- Large wheel of the first belt stage that turns a robot's tool shaft; it passes its torque on to a steel pinion on the same spindle.
- Datum: the pinion's upper face, z = 0, on which the wheel stands.
- Belt: 3 mm pitch, round teeth, 15 mm wide, centred on z = 8.3, guided by flanges on the motor's pulley. The wheel needs 90 teeth.
- Spindle 12 mm. A 4 mm wide key stands 1.5 mm out of it and ends, rounded, at z = 7.1.
- Above: a 1 mm shim, then a bearing whose face is at z = 8.3, in a housing 33 mm across.
- Room: 45 mm round the axis, belt included; ceiling at z = 17.8.
- Peak torque 5.1 N m.
- The works has no hob for belt teeth.
- 3,000 a year.

Bearing and belt want the same height, so the wheel is a dish. Its web is 7.3 mm thick, up to the shim, and the rim rises round the housing to 16.5 mm. That covers the belt with at least 0.7 mm to spare on each side and stays 1.3 mm under the ceiling.

The key decides whether aluminium will do: 5.1 N m at 6 mm radius is 850 N, on 1.5 x 5.1 mm of straight flank, or 111 MPa. That suits 6061-T6, which also keeps the wheel light to accelerate.

The blank is first turned to 90 mm. Without a hob, each groove is a round of 1.95 mm, 1.28 mm deep, which a drill can leave if it has metal all round it; at 85.2 mm its axis would lie only 0.3 mm inside the edge, and it would run out sideways. So the 90 holes are drilled whole, on a circle of 84.57 mm, and turning the blank down to 85.2 mm opens them; the tips are then milled to a 0.3 mm radius. Four 7 mm holes in the web hold the wheel meanwhile. The keyway is broached 1.8 mm deep, the part tumbled and anodised.

The 76 mm dish leaves 3.3 mm of rim under the grooves.

CAD program (build123d, mm):

```python
"""Intermediate pulley."""

import math
from build123d import *

def polar(r, degrees, centre=(0, 0)):
    return centre[0] + r * math.cos(math.radians(degrees)), centre[1] + r * math.sin(math.radians(degrees))


def circle_of(count, r, start=0, centre=(0, 0)):
    return [polar(r, start + k * 360 / count, centre) for k in range(count)]


HTD3 = dict(pitch=3, back=0.8, land=0.38, tooth=[(1.1, 0), (0.88, 0.55), (0.65, 0.94), (0.35, 1.15)], depth=1.28, tip=0.3)
ROLL_BELT_1 = dict(HTD3, small=17, large=90, root={17: 2, 90: 1.95}, flank=15, flange=20, teeth=113, width=15, z=262)  # pulls 118 N, and bears 135


def pitch_r(belt, teeth):
    return teeth * belt["pitch"] / (2 * math.pi)


def tip_r(belt, teeth):
    return round(pitch_r(belt, teeth) - belt["land"], 2)


def groove_r(belt, teeth):
    """The circle on which the roots of the grooves have their centres."""
    return tip_r(belt, teeth) - belt["depth"] + belt["root"][teeth] / 2


WHEEL_H, WHEEL_WEB, WHEEL_DISH_D = 16.5, 7.3, 76
WHEEL_HOLES, WHEEL_HOLE_D = circle_of(4, 24, 45), 7  # it is held by them while its teeth are cut
SPINDLE_D = 12
KEY_W = 4
KEY_WAY = 1.8


def hull(circles, z=0, inset=0):
    """The face inside a taut band round circles (x, y, r), given counter-clockwise."""
    circles = [(x, y, r - inset) for x, y, r in circles]
    ways = [math.degrees(math.atan2(b[1] - a[1], b[0] - a[0]) - math.acos((a[2] - b[2]) / math.dist(a[:2], b[:2]))) for a, b in zip(circles, circles[1:] + circles[:1])]
    edges = []
    for k, (x, y, r) in enumerate(circles):
        after, turn = circles[(k + 1) % len(circles)], (ways[k] - ways[k - 1]) % 360
        edges.append(Edge.make_three_point_arc(*[(*polar(r, ways[k - 1] + f * turn, (x, y)), z) for f in (0, 0.5, 1)]))
        edges.append(Edge.make_line((*polar(r, ways[k], (x, y)), z), (*polar(after[2], ways[k], after), z)))
    return Face(Wire(edges))


def rounds(places, d, z0, z1, mode=Mode.ADD):
    with Locations(*[(x, y, (z0 + z1) / 2) for x, y in places]):
        Cylinder(d / 2, abs(z1 - z0), mode=mode)


def holes(places, d, z0, z1):
    rounds(places, d, z0, z1, Mode.SUBTRACT)


O = [(0, 0)]


def toothed(belt, teeth, z0, z1, flank=0):
    root = belt["root"][teeth] / 2
    with BuildSketch(Plane.XY.offset(z0)) as rim:
        Circle(tip_r(belt, teeth))
        with PolarLocations(groove_r(belt, teeth), teeth):
            if flank:
                add(hull([(0, 0, root), (belt["depth"], 0, root + belt["depth"] * math.sin(math.radians(flank)))]), mode=Mode.SUBTRACT)
            else:
                Circle(root, mode=Mode.SUBTRACT)
        fillet(rim.vertices().filter_by(lambda v: math.hypot(v.X, v.Y) > tip_r(belt, teeth) - 0.01), belt["tip"])
    extrude(rim.sketch, z1 - z0, dir=(0, 0, 1))


def keyed_bore(height):
    holes(O, SPINDLE_D, 0, height)
    Box(SPINDLE_D / 2 + KEY_WAY, KEY_W, height, align=(Align.MIN, Align.CENTER, Align.MIN), mode=Mode.SUBTRACT)


with BuildPart() as pulley:
    toothed(ROLL_BELT_1, ROLL_BELT_1["large"], 0, WHEEL_H)
    holes(O, WHEEL_DISH_D, WHEEL_WEB, WHEEL_H)
    holes(WHEEL_HOLES, WHEEL_HOLE_D, 0, WHEEL_WEB)
    keyed_bore(WHEEL_WEB)

result = pulley.part
```
